An upright in the welded base of an assembly cell, at the back, where a high deck gives way to a low one.

Heights are from the post's foot:
- It stands on a 60 mm square steel tube.
- The high deck lies on its top, at 640.5 mm.
- A 60 mm square tube butts against its left face and another against its front face, both with their tops at 640.5 mm.
- A third butts against its right face, with its top at 400 mm.
- Sheet panels close the bays along its edges.
- Load: 1,000 N down, and 500 N sideways at the top when the base is rolled over a sill.
- Indoors.
- 20 a year.

The tubes that meet it are all 60 mm square, so a post of the same section gives flush faces for panels and full-width joints. It is S235 tube with a 4 mm wall, sawn square to 640.5 mm. There are no holes, because everything is welded on.

The side push decides the section more than the weight does. 500 N at 640 mm is 320 N m, and the tube's section modulus is (60⁴ - 52⁴) / (6 x 60) = 15,700 mm³. That gives 20 N/mm², even if the post stood alone as a cantilever. The weight adds 1,000 / 896 = 1.1 N/mm².

So the wall is thicker than strength asks. It gives the welds of three tubes and several thin panels enough metal to run on without burning through. The saw cut's length and squareness matter most, since the deck rests on the top end.

The model, in FreeCAD:

```python
"""Rear step post."""

import FreeCAD as App
import Part
from FreeCAD import Vector

UNDERSIDE = 130
DECK = 850
DECK_T = 20
TUBE = 60
TUBE_WALL = 4
GROUND_DECK_T = DECK_T - 0.5  # the process deck is ground flat on top
SILL = UNDERSIDE + TUBE
HIGH_TOP = DECK - GROUND_DECK_T


def block(x, y, z, corner=0):
    """A block; each size is (from, to) or a centred length. corner rounds the edges along z."""
    (x0, x1), (y0, y1), (z0, z1) = [s if isinstance(s, tuple) else (-s / 2, s / 2) for s in (x, y, z)]
    shape = Part.makeBox(x1 - x0, y1 - y0, z1 - z0, Vector(x0, y0, z0))
    if corner:
        upright = [e for e in shape.Edges if e.BoundBox.ZLength > (z1 - z0) / 2]
        shape = shape.makeFillet(corner, upright)
    return shape


def tube(length, size=TUBE, wall=TUBE_WALL):
    outer = block(size, size, (0, length), corner=wall)
    bore = block(size - 2 * wall, size - 2 * wall, (0, length))
    return outer.cut(bore)


result = tube(HIGH_TOP - SILL)
Part.show(result)
```
